A robot's spring balancer is a heavy drum that rocks between two iron cheeks. One of these pins carries it at each side, so 400 are needed a year. Depths are measured inward from a cheek's machined outer face.

- Cheek: a 62 mm bore that ends about 45 mm deep. Outside, the machined face is 134 mm across, sunk about 5 mm into one cheek and 11 mm into the other, with four M8 threads on a 98 mm circle.
- Drum: its side begins 52 mm deep. A drawn-cup needle bearing without an inner ring, for a 50 mm shaft and 58 mm outside, lies from 52 to 77 mm. It fills a blind bore, whose mouth is chamfered to 59.6 mm.
- The drum hangs in place first; the pin must then go in from outside, and come out again for service.
- The two pins also keep the drum from shifting sideways.
- Load: 15 kN on each pin, from the springs' pull and the drum's weight, while the drum rocks through 20°.
- Weld spatter and dust outside.

Everything enters from outside, so the pin steps down inward: a cap, a seat for the cheek, a journal for the bearing.

The needles run straight on the journal. It must be hard and smooth, hence 16MnCr5, turned, case-hardened and ground. This bearing wants 50 h6, 49.984 to 50.000 mm, and the journal is drawn in the middle of that, at 49.992 mm. With the seat's sliding allowance it would be 49.96 mm, 0.024 mm under the least size and too slack. It ends 76 mm deep. The seat is 61.96 mm, a sliding fit. A plain cap would give a fitter nothing to draw it out by: on one cheek it stands only 5 mm out of its recess, with 2 mm of room round it. So the cap has two M10 jacking threads right through, on the 98 mm circle midway between the screws, where jacking screws push on the cheek's machined face. In use they are closed with M10 × 12 set screws, flush outside, which end 4 mm short of that face. The springs' pull must be taken off and the drum slung before a pin is drawn.

The step between them lies 48.5 mm deep. That leaves room for a bronze washer, 50.5 mm inside, 80 mm outside and 3 mm thick, against the drum, and half a millimetre of play. With a pin at each side, the steps hold the drum sideways through the washers and still let it rock. Without a washer they would miss its iron: inside a 1.5 mm chamfer the step's flat ends at 59.0 mm across, and the drum's begins at 59.6 mm, so the step would rub on the bearing's thin cup. The washer slips into the 7 mm gap between cheek and drum ahead of the pin. It is asked of the drum's designer, together with a bearing bore 0.2 mm deeper, so that the cup lies below the drum's face and the washer pushes on iron alone.

The bearing's middle is about 16 mm beyond the step, so the journal bends with 15 kN × 16 mm = 240 N m. On a 50 mm section that is 20 MPa.

The cap, 130 mm across and 16 mm thick, covers the bore against spatter. Four M8 screws sit in counterbores 9 mm deep, below its surface. It is blackened, with the ground faces masked. The jacking threads and the nipple's thread are painted with stop-off before the pin is carburised, so that they stay tough.

Dust can still reach the needles by the half-millimetre slit at the washer, and past a solid pin no fresh grease could. So a 7 mm hole runs along the pin's whole axis, with a capped M8 × 1 grease nipple in the cap; 7 mm is that thread's tapping size, so one drill makes both. Grease fills the end of the blind bore and comes out through the needles and past the washer, pushing the dust back.

The model, in build123d:

```python
"""Trunnion pin. Z = 0 is the cap's underside, which lies on the cheek's machined face; +Z points outward, so depths in the cheek are negative."""

import math
from typing import NamedTuple
from build123d import *

class Turned(NamedTuple):
    """A round piece about Z: its outside and its bore as (diameter, z) from the bottom up, and the chamfer on its edges."""
    outside: list
    inside: list = []
    edge: float = 0.5


class Seat(NamedTuple):
    """Round machined steps in a face: from the diameter 'start' outward, each (diameter, level); stock stands up to 'top'."""
    at: Plane
    top: float
    start: float
    steps: list


class Flat(NamedTuple):
    """A machined rectangle with R10 corners; stock stands up to 'top'."""
    at: Plane
    width: float
    height: float
    top: float


class Holes(NamedTuple):
    """Holes into a face: 'drill', 'ream' or 'tap'; with a spot face or counterbore (diameter, height above the face)."""
    at: Plane
    spots: list
    d: float
    depth: float
    kind: str = "drill"
    sunk: tuple = ()
    through: bool = False


def steps(z, *stages):
    """The corners of a stepped profile from z up, each stage a (diameter, z at its end)."""
    ends = [z, *(end for _, end in stages)]
    return [point for (d, end), start in zip(stages, ends) for point in ((d, start), (d, end))]


def polar(radius, angle):
    return (radius * math.cos(math.radians(angle)), radius * math.sin(math.radians(angle)))


def circle(count, diameter, start=None):
    """A bolt circle that straddles the X axis, unless its first angle is given."""
    first = 180 / count if start is None else start
    return [polar(diameter / 2, first + 360 * k / count) for k in range(count)]


def corners(x0, x1, y0, y1, r):
    """The four corner circles of a rounded rectangle."""
    return [(x0 + r, y0 + r, r), (x1 - r, y0 + r, r), (x1 - r, y1 - r, r), (x0 + r, y1 - r, r)]


def up(z, x=0, y=0):
    return Plane((x, y, z), (1, 0, 0), (0, 0, 1))


LEAD_IN = 0.8
FLAT_CORNER = 10
SLIP = 0.04
END_PLAY = 0.5
PITCH = {3: 0.5, 4: 0.7, 6: 1, 8: 1.25, 10: 1.5, 12: 1.75, 16: 2, 20: 2.5}
CLEARANCE = {3: 3.4, 4: 4.5, 6: 6.6, 8: 9, 10: 11, 12: 13.5, 16: 17.5, 20: 22}
COUNTERBORE = {6: 11, 8: 15, 10: 18, 12: 20, 16: 26, 20: 34}
PLUG_PITCH = 1
PLUG_LENGTH = 8
NEEDLE_BORE = 50
JOURNAL_FIT = 0.008  # off the journal's diameter: the middle of 50 h6
NEEDLE_WIDTH = 25
CHEEK_FACE = 273
TRUNNION_SEAT, TRUNNION_CAP = 62, 130
TRUNNION_SCREWS = circle(4, 98)
CRANK_SCREWS = circle(4, 82)
DRUM_BOSS = 221
WASHER_THICK = 3  # the bronze washer between the step and the drum
CAP_THICK = 16
TRUNNION_PIN = Turned(steps(DRUM_BOSS - CHEEK_FACE - NEEDLE_WIDTH + 1, (NEEDLE_BORE - JOURNAL_FIT, DRUM_BOSS - CHEEK_FACE + WASHER_THICK + END_PLAY), (TRUNNION_SEAT - SLIP, 0), (TRUNNION_CAP, CAP_THICK)), edge=1.5)
TRUNNION_PIN_HOLES, CRANK_PIN_HOLES = ([Holes(up(CAP_THICK - 9), spots, CLEARANCE[8], CAP_THICK - 9, sunk=(COUNTERBORE[8], 9), through=True)] for spots in (TRUNNION_SCREWS, CRANK_SCREWS))
# Threads are kept out of the hardened case
TRUNNION_PIN_HOLES += [Holes(up(CAP_THICK), circle(2, 98, 0), 10, CAP_THICK, "tap", through=True),  # for jacking the pin out
                       Holes(up(CAP_THICK), [(0, 0)], 8, CAP_THICK - TRUNNION_PIN.outside[0][1], "port", through=True)]  # M8x1 for a grease nipple; its tapping drill runs right through


def hull(circles, grow=0):
    """The outline round circles (x, y, radius), listed anticlockwise."""
    if len(circles) == 1:
        return Wire.make_circle(circles[0][2] + grow, up(0, *circles[0][:2]))
    pairs = list(zip(circles, circles[1:] + circles[:1]))
    ways = [math.atan2(b[1] - a[1], b[0] - a[0]) - math.acos((a[2] - b[2]) / math.dist(a[:2], b[:2])) for a, b in pairs]
    on = lambda c, way: Vector(c[0] + (c[2] + grow) * math.cos(way), c[1] + (c[2] + grow) * math.sin(way))
    edges = []
    for k, (a, b) in enumerate(pairs):
        sweep = (ways[k] - ways[k - 1]) % math.tau
        edges += [Edge.make_three_point_arc(on(a, ways[k - 1]), on(a, ways[k] - sweep / 2), on(a, ways[k])), Edge.make_line(on(a, ways[k]), on(b, ways[k]))]
    return Wire(edges)


def spun(points, at=Plane.XY):
    """A body of revolution about the plane's normal, through (radius, z) or (radius, z, blend radius)."""
    face = Face(Wire.make_polygon([(p[0], 0, p[1]) for p in points]))
    for r, z, blend in (p for p in points if len(p) > 2):
        face = face.fillet_2d(blend, [v for v in face.vertices() if math.dist((v.X, v.Z), (r, z)) < 1e-6])
    return Solid.revolve(at * face, 360, Axis(at.origin, at.z_dir))


def eased(points, edge):
    """Chamfers the outer square corners of an anticlockwise (radius, z) outline."""
    out = []
    for a, b, c in zip(points[-1:] + points, points, points[1:] + points[:1]):
        u, v = Vector(b[0] - a[0], b[1] - a[1]), Vector(c[0] - b[0], c[1] - b[1])
        if b[0] > 0 and len(b) == len(c) == 2 and min(u.length, v.length) > 1.4 * edge and u.normalized().cross(v.normalized()).Z > 0.999:
            size = min(edge, 0.4 * u.length, 0.4 * v.length)
            out += [(b[0] + w.X, b[1] + w.Y) for w in (u.normalized() * -size, v.normalized() * size)]
        else:
            out.append(b)
    return out


def contour(piece):
    """The half section of a turned piece as (radius, z), with a third number where an arc ends there."""
    inside = piece.inside or [(0, piece.outside[0][1]), (0, piece.outside[-1][1])]
    points = [(p[0] / 2, *p[1:]) for p in [*piece.outside, *inside[::-1]]]
    points = [b for a, b in zip(points[-1:] + points, points) if a[:2] != b[:2]]
    return eased(points, piece.edge)


def half_section(piece):
    points = contour(piece)
    edges = []
    for a, b in zip(points[-1:] + points, points):
        start, end = Vector(a[0], 0, a[1]), Vector(b[0], 0, b[1])
        if len(b) > 2:
            chord = end - start
            rise = b[2] - math.sqrt(b[2] ** 2 - chord.length ** 2 / 4)
            edges.append(Edge.make_three_point_arc(start, start + chord / 2 + Vector(chord.Z, 0, -chord.X).normalized() * rise, end))
        else:
            edges.append(Edge.make_line(start, end))
    return Face(Wire(edges))


def lead_ins(seat):
    """The edges of a seat that are chamfered: (radius, level, 1 on a bore or -1 on a spigot)."""
    widths = [(b[0] - a) / 2 for a, b in zip([seat.start] + [d for d, _ in seat.steps], seat.steps)]
    return [(a[0] / 2, max(a[1], b[1]), 1 if b[1] > a[1] else -1) for k, (a, b) in enumerate(zip(seat.steps, seat.steps[1:]))
            if abs(a[1] - b[1]) >= 5 and widths[k + (b[1] > a[1])] >= 3 and max(a[1], b[1]) >= -60]


def seat_cutter(seat):
    points, inner = [], seat.start / 2
    for d, level in seat.steps:
        points += [(inner, level), (d / 2, level)]
        inner = d / 2
    for r, level, side in lead_ins(seat):
        k = points.index((r, level))
        points[k:k + 1] = [(r, level - LEAD_IN), (r + side * LEAD_IN, level)][::side]
    above = max(seat.top, points[-1][1]) + 0.5
    return spun([*points, (inner, above), (seat.start / 2, above)], seat.at)


def thread_pitch(holes):
    return PLUG_PITCH if holes.kind == "port" else PITCH[holes.d]


def thread_depth(holes):
    return min(holes.depth, PLUG_LENGTH + 4) if holes.kind == "port" else holes.depth


def drilled(holes):
    """The diameter that is drilled, and how deep it is whole."""
    if holes.kind in ("tap", "port"):
        pitch = thread_pitch(holes)
        return round(holes.d - pitch - 0.01, 1), holes.depth + (1 if holes.through else 2.5 * pitch)
    if holes.kind == "ream":
        return holes.d - 0.25, holes.depth + (1 if holes.through else 1)
    return holes.d, holes.depth + holes.through


def hole_cutters(holes):
    d, depth = drilled(holes)
    whole = thread_depth(holes) + (holes.through and thread_depth(holes) == holes.depth) if holes.kind in ("tap", "port") else holes.depth + holes.through
    points = [(0, -depth), (d / 2, -depth), (d / 2, -whole), (holes.d / 2, -whole), (holes.d / 2, 0)]
    points += [(holes.sunk[0] / 2, 0), (holes.sunk[0] / 2, holes.sunk[1] + 0.5), (0, holes.sunk[1] + 0.5)] if holes.sunk else [(holes.d / 2, 0.5), (0, 0.5)]
    points = [b for a, b in zip(points[-1:] + points, points) if a != b]
    return [spun(points, Plane(holes.at.from_local_coords((x, y, 0)), holes.at.x_dir, holes.at.z_dir)) for x, y in holes.spots]


def listed(cuts):
    groups = cuts.values() if isinstance(cuts, dict) else cuts
    return [cut for group in groups for cut in (group if isinstance(group, list) else [group])]


def machine(cuts):
    """Takes faces and seats, then holes, off the piece that is being built."""
    for cut in listed(cuts):
        if isinstance(cut, Seat):
            add(seat_cutter(cut), mode=Mode.SUBTRACT)
        elif isinstance(cut, Flat):
            outline = hull(corners(-cut.width / 2, cut.width / 2, -cut.height / 2, cut.height / 2, FLAT_CORNER))
            extrude(cut.at * Face(outline), cut.top + 0.5, cut.at.z_dir, mode=Mode.SUBTRACT)
    holes = [cutter for cut in listed(cuts) if isinstance(cut, Holes) for cutter in hole_cutters(cut)]
    if holes:
        add(holes, mode=Mode.SUBTRACT)


piece = TRUNNION_PIN
cuts = TRUNNION_PIN_HOLES

with BuildPart() as part:
    revolve(half_section(piece), Axis.Z)
    machine(cuts)

result = part.part
```
